- Job: hangs a pulley block from a ball, so that the block can turn and lean into line with its cord.
- Datum: ball centre, z up.
- Ball: steel, 15.9 mm, with an 8 mm neck rising from it. A fixed face lies 9 mm above the centre.
- Block: two steel cheeks with 18 mm between them, each drilled for M4 screws 12 mm either side of the centre and 0.5 mm above it.
- Motion: turns without end; leans 21° toward either cheek and 10° the other way.
- Load: 300 N down, swinging about once a second. Grease at assembly only.
- The ball must not pull through.
- 150 a year.

A steel ball that rocks under load wants a bronze seat. I saw a block 18 × 34 × 10 mm from phosphor bronze flat bar and sink the seat with a ball mill.

The ball enters from below through a 16 mm bore and rests under a spherical lip. The hole above is 13 mm, too small for the ball. The seat's projected area is π(8² - 6.5²) = 68 mm², so 300 N press it with 4.4 MPa.

The lip ends 5.5 mm above the ball's centre. At 21° the neck's edge there is 6.4 mm off the axis, inside the hole's 6.5. The block's top corners rise to 8.4 mm at either full lean, under the fixed face at 9.

M4 threads run right across at ±12 mm. Beside the ball only 1 mm of bronze is left on each side, and the cheeks lie against it.

CAD program (build123d, mm):

```python
"""Pulley eye. Upright, between the cheeks; z = 0 is its own mid-height, 0.5 above the ball's centre. Its greased seat hangs on the ball, so that the block turns and leans into line with the cord."""

from build123d import *

DOWN = (Align.CENTER, Align.CENTER, Align.MAX)
SIDES = (-1, 1)
CHEEK_GAP = 18
EYE_L, EYE_T, EYE_HOLE, EYE_LIP, EYE_SCREW_Y = 34, 10, 13, 5.5, 12  # between the cheeks' ears
SWIVEL_BALL = 16


def holes(d, places, plane=Plane.XY, depth=None):
    """Plain holes into a plane, or right through it."""
    with Locations(*[plane.location * Pos(*place) for place in places]):
        Cylinder(d / 2, depth or 3000, align=DOWN if depth else (Align.CENTER,) * 3, mode=Mode.SUBTRACT)


with BuildPart() as eye:
    Box(CHEEK_GAP, EYE_L, EYE_T)
    with Locations((0, 0, EYE_T / 2 - EYE_LIP)):
        Sphere(SWIVEL_BALL / 2, mode=Mode.SUBTRACT)
        Cylinder(SWIVEL_BALL / 2, EYE_T, align=DOWN, mode=Mode.SUBTRACT)
    holes(EYE_HOLE, [(0, 0)])
    holes(4, [(side * EYE_SCREW_Y, 0) for side in SIDES], Plane.YZ)

result = eye.part
```
